This is the moving block of a covered ball-screw slide. Datum: x from its middle along the travel, y from the slide's centre line, z from the slide's foot.

- Rail block: top at z 19, centred at x −6, four M3 threads 20 × 20, 3.5 deep.
- Ball screw: 8 mm, axis at z 30. The nut is 18 in diameter and 20 long; its flange seats at x 31, with M3 screws at y ±12.5.
- A fixed cover strip 20 wide runs the whole length at z 42.5 to 44, in the middle of a 34 wide opening.
- Loads sit at z 53, with M3 screws at x −24, 12 and 24, y ±13.5, and 3 mm pins at x −6, y ±13.5.
- A 6 × 3 magnet faces +y at x −6, z 30.
- Thrust: 150 N at most.
- 80 a year.

The load sits above a strip that never moves, so the carriage must pass round it. I mill a block of 6061, 62 × 33 × 34 mm, and cut a channel 21 mm wide down to z 41. Two wings 6 mm wide are left, which rise past the strip and carry the threads and pin holes for the load. At 33 mm wide it has 0.5 mm to each side of the opening.

The nut enters an 18.1 mm bore from the +x end and is held by its flange, so thrust goes straight into the block. Only 1.95 mm is left above and below that bore, and 1.5 mm on each side of the threads in the wings.

The rail block's screws would cut into the bore if they stood over it. With the rail block at x −6 their counterbores end 2.7 mm short of it. The heads sit 17 mm above the rail block, so 20 mm screws enter it by 3.

The part in CadQuery (millimetres):

```python
"""Carriage."""

import cadquery as cq

SIDES = (-1, 1)
PITCH = {3: 0.5, 4: 0.7, 5: 0.8, 6: 1, 8: 1.25}
CLEAR = {3: 3.4, 4: 4.5, 5: 5.5, 6: 6.6, 8: 9}
COUNTERBORE = {3: 6.5, 4: 8.5, 5: 10, 6: 11, 8: 15}
DOWEL_LEAD = 0.3  # ISO 2338 m6 pins stand in reamed H7 holes, with this lead-in
BED_Z = 6
SCREW_Z = 30
STRIP_W = 20
RAIL12 = dict(w=12, h=8, waist=10, pitch=25, screw=3, head=6, sink=4.5, top=13, gap=3, wide=27, long=45.4, steel=32.4, bx=20, by=20, deep=3.5)
CARRIAGE_L, CARRIAGE_W, CARRIAGE_Z, WING_Z, CHANNEL_Z, BLOCK_SHIFT = 62, 33, BED_Z + RAIL12["top"], 53, 41, -6
WING_X, WING_Y = (-24, 12, 24), 13.5
WING_DOWELS = [(BLOCK_SHIFT, s * WING_Y) for s in SIDES]
BALL_SCREW_D = 8
NUT_D = 18
NUT_L = 20
NUT_BOLT = 12.5
MAGNET_D = 6
MAGNET_T = 3


def tap(part, points, d, depth):
    """Blind threads, with the core hole three pitches deeper."""
    core = round(d - PITCH[d], 1)
    return part.pushPoints(points).cboreHole(core, d, depth, depth + 3 * PITCH[d])


def block_holes(kind):
    return [(a * kind["bx"] / 2, b * kind["by"] / 2) for a in SIDES for b in SIDES]


CARRIAGE_SCREWS = [(BLOCK_SHIFT + a, b) for a, b in block_holes(RAIL12)]
CARRIAGE_SEAT = CARRIAGE_Z + 17
WING_HOLES = [(x, s * WING_Y) for x in WING_X for s in SIDES]

x, w = CARRIAGE_L / 2, CARRIAGE_W / 2

carriage = (
    cq.Workplane("XY", origin=(0, 0, CARRIAGE_Z))
    .box(CARRIAGE_L, CARRIAGE_W, WING_Z - CARRIAGE_Z, centered=(True, True, False))
    .copyWorkplane(cq.Workplane("XY", origin=(0, 0, WING_Z)))
    .rect(CARRIAGE_L, STRIP_W + 1)
    .cutBlind(CHANNEL_Z - WING_Z)
    .pushPoints(CARRIAGE_SCREWS)
    .cboreHole(CLEAR[3], COUNTERBORE[3], WING_Z - CARRIAGE_SEAT)
)
carriage = tap(carriage, WING_HOLES, 3, 9)

# Dowel holes.
carriage = carriage.pushPoints(WING_DOWELS).cskHole(3, 3 + 2 * DOWEL_LEAD, 90, depth=6)

carriage = (
    carriage.copyWorkplane(cq.Workplane("YZ", origin=(x, 0, 0)))
    .pushPoints([(0, SCREW_Z)])
    .cboreHole(BALL_SCREW_D + 2, NUT_D + 0.1, NUT_L + 1)
)
carriage = tap(carriage, [(s * NUT_BOLT, SCREW_Z) for s in SIDES], 3, 8)

carriage = (
    carriage.copyWorkplane(cq.Workplane("ZX", origin=(0, w, 0)))
    .pushPoints([(SCREW_Z, BLOCK_SHIFT)])
    .hole(MAGNET_D + 0.1, MAGNET_T)
)

result = carriage
```
